Three bronze lead-screw nuts in each router are fixed by their flanges, and one common part shall clamp them all. That makes 360 a year.

Sizes from the screw's axis and the flat face under the flange:
- Flange: 25 mm across, 2 mm thick. On one of the three nuts it has two flats, 22 mm apart. The screw is 12 mm.
- The face has four M3 threads on a 30 mm square.
- The nut is turned to take out play before it is clamped, and must then hold against 0.7 N m by friction alone.
- The screw may pull the nut off its face with 700 N when an axis runs into its stop.
- At one of the three places, that of the nut with the flats, the clamp itself is the stop. It meets the 32 mm end of a bearing housing, where everything within 18.8 mm diameter is seal or turning ring.
- Height above the face comes off the travel there: 5 mm at most.

The plate must press on the flange and nowhere else. Its recess is 1.85 mm deep over a 2 mm flange, so it stands off by 0.15 mm. An M3 screw at 0.3 N m pulls about 500 N. Four give 2,000 N, which at a coefficient of 0.15 on two faces and 11 mm radius holds over 6 N m, against 0.7 needed.

The 19 mm eye keeps the plate off the seal and the turning ring when it acts as the stop, and leaves a 3 mm wide ring on the flange, or 1.5 mm at the one nut's flats. At 4 mm thick, 2.15 mm remains over the recess. The screws' 2,000 N also outweighs the 700 N pull, so the nut stays on its face. With the standoff it takes 4.15 mm of the 5 allowed.

It is 40 mm square. The blank is laser cut from 6061, the recess is milled, and the four screw holes are countersunk.

CAD program (CadQuery, mm):

```python
"""Nut plate. Its underside lies on z = 0, which is 0.15 above the face under the nut's flange."""

import cadquery as cq

CLEARANCE = {2: 2.4, 3: 3.4, 4: 4.5, 5: 5.5, 6: 6.6, 8: 9}
COUNTERSINK = {3: 6.8, 4: 9.1}  # ISO 10642
NUT_FLANGE_D = 25
NUT_FLANGE = 2
NUT_PLATE_SIDE, NUT_PLATE_T, NUT_PLATE_HOLES, NUT_PLATE_EYE, NUT_PLATE_BEVEL = 40, 4, 30, 19, 1
NUT_NIP = 0.15  # the plate stands off by this, so that it bears on the nut's flange alone

NUT_PLATE_SCREWS = 3
NUT_PLATE_RECESS = (NUT_FLANGE_D + 0.4, NUT_FLANGE - NUT_NIP)

plate = (
    cq.Workplane("XY")
    .box(NUT_PLATE_SIDE, NUT_PLATE_SIDE, NUT_PLATE_T, centered=(True, True, False))
    .edges("|Z")
    .chamfer(NUT_PLATE_BEVEL)
    .faces("<Z")
    .workplane()
    .cboreHole(NUT_PLATE_EYE, *NUT_PLATE_RECESS)
    .faces(">Z")
    .workplane()
    .rarray(NUT_PLATE_HOLES, NUT_PLATE_HOLES, 2, 2)
    .cskHole(CLEARANCE[NUT_PLATE_SCREWS], COUNTERSINK[NUT_PLATE_SCREWS], 90)
)

result = plate
```
